Five brass terminal blocks, each 5.5 wide, 7.5 high and 14 mm long, have to be held and insulated from one another at 120 V by this part, at 10 mm pitch and with their wire bores 3.9 mm above the floor of a plastic box. Each block has two M3 clamp screws with 4.6 mm heads, 4 mm either side of the middle; the outer row is worked through 6.8 mm holes in a cover whose outside lies 15.5 mm above the floor, while the inner row stays under the cover, whose inside lies at 14.0 mm. Latches 48.2 mm apart hook over the part's ends 9.9 mm above the floor, the box's outer wall and a rib on its floor leave 17.4 mm for the part along the wires, a screwdriver pushes with 100 N and turns with 0.8 Nm, the box reaches about 120 °C, and 20,000 are needed a year.

Five equal insulated rooms in one piece mean injection moulding. PA6 V0 is tough enough for thin walls under a screwdriver.

Each pole is its own block, 7.8 mm wide, with 2.2 mm of air to the next and a 1.5 mm web joining them at the floor. This keeps the walls near 1 mm and leaves 4.5 mm from brass to brass.

The brass slides into a 5.7 x 7.7 mm tunnel from the inner end. The outer end is closed by 1.4 mm of plastic with a 4.2 mm wire hole, which takes the pull of the wire. Once the screws are in, they keep the brass in place.

Turrets 6.4 mm across with 5 mm bores surround the screw heads. The outer ones end at 15.5 mm, flush with the cover; the inner ones stop at 13.8 mm, just under it. The body is 9.8 mm high and so sits 0.1 mm below the latches' hooks.

CAD program (CadQuery, mm):

```python
"""Terminal strip."""

import math

import cadquery as cq

BOX_D = 17
WALL = 1.5
DRAFT = 0.5
PLAY = 0.2
ENTRY_D = 4.2
POLES, POLE_PITCH, ROW_PITCH = 5, 10, 8
POLE_XS = [(k - POLES // 2) * POLE_PITCH for k in range(POLES)]
POLE_W, POLE_L, POLE_H, STRIP_WEB = 7.8, 17, 9.8, 1.5
TURRET_D = 6.4
TURRET_BORE = 5
INSERT_W = 5.5
INSERT_H = 7.5
INSERT_L = 14
WIRE_Z = (POLE_H - INSERT_H + INSERT_W) / 2


def tunnels():
    """The rooms for the inserts, open at the inner end (+Y), each with a wire entry through its closed outer end."""
    floor = -(INSERT_L / 2 + 0.1)
    depth = POLE_L / 2 - floor
    flare = 2 * depth * math.tan(math.radians(DRAFT))
    room = (
        cq.Workplane("XZ", origin=(0, POLE_L / 2, POLE_H / 2))
        .rect(INSERT_W + PLAY + flare, INSERT_H + PLAY + flare)
        .extrude(depth, taper=DRAFT)
    )
    entry = (
        cq.Workplane("XZ", origin=(0, floor, WIRE_Z))
        .circle(ENTRY_D / 2)
        .extrude(floor + POLE_L / 2)
    )
    room = room.union(entry)
    return [room.translate((x, 0, 0)) for x in POLE_XS]


pole_points = [(x, 0) for x in POLE_XS]
strip = (
    cq.Workplane("XY")
    .pushPoints(pole_points)
    .rect(POLE_W, POLE_L)
    .extrude(POLE_H, taper=DRAFT)
)
web = (
    cq.Workplane("XY")
    .rect((POLES - 1) * POLE_PITCH, POLE_L)
    .extrude(STRIP_WEB, taper=DRAFT)
)
strip = strip.union(web)

# The outer turrets end flush with the cover, the inner ones under it
for y, top in ((-ROW_PITCH / 2, BOX_D - WALL), (ROW_PITCH / 2, BOX_D - 2 * WALL - PLAY)):
    turrets = (
        cq.Workplane("XY", origin=(0, y, POLE_H))
        .pushPoints(pole_points)
        .circle(TURRET_D / 2)
        .extrude(top - POLE_H, taper=DRAFT)
    )
    bores = (
        cq.Workplane(cq.Plane(origin=(0, y, top), xDir=(1, 0, 0), normal=(0, 0, -1)))
        .pushPoints(pole_points)
        .circle(TURRET_BORE / 2)
        .extrude(top - POLE_H / 2, taper=DRAFT)
    )
    strip = strip.union(turrets).cut(bores)

for room in tunnels():
    strip = strip.cut(room)

result = strip
```
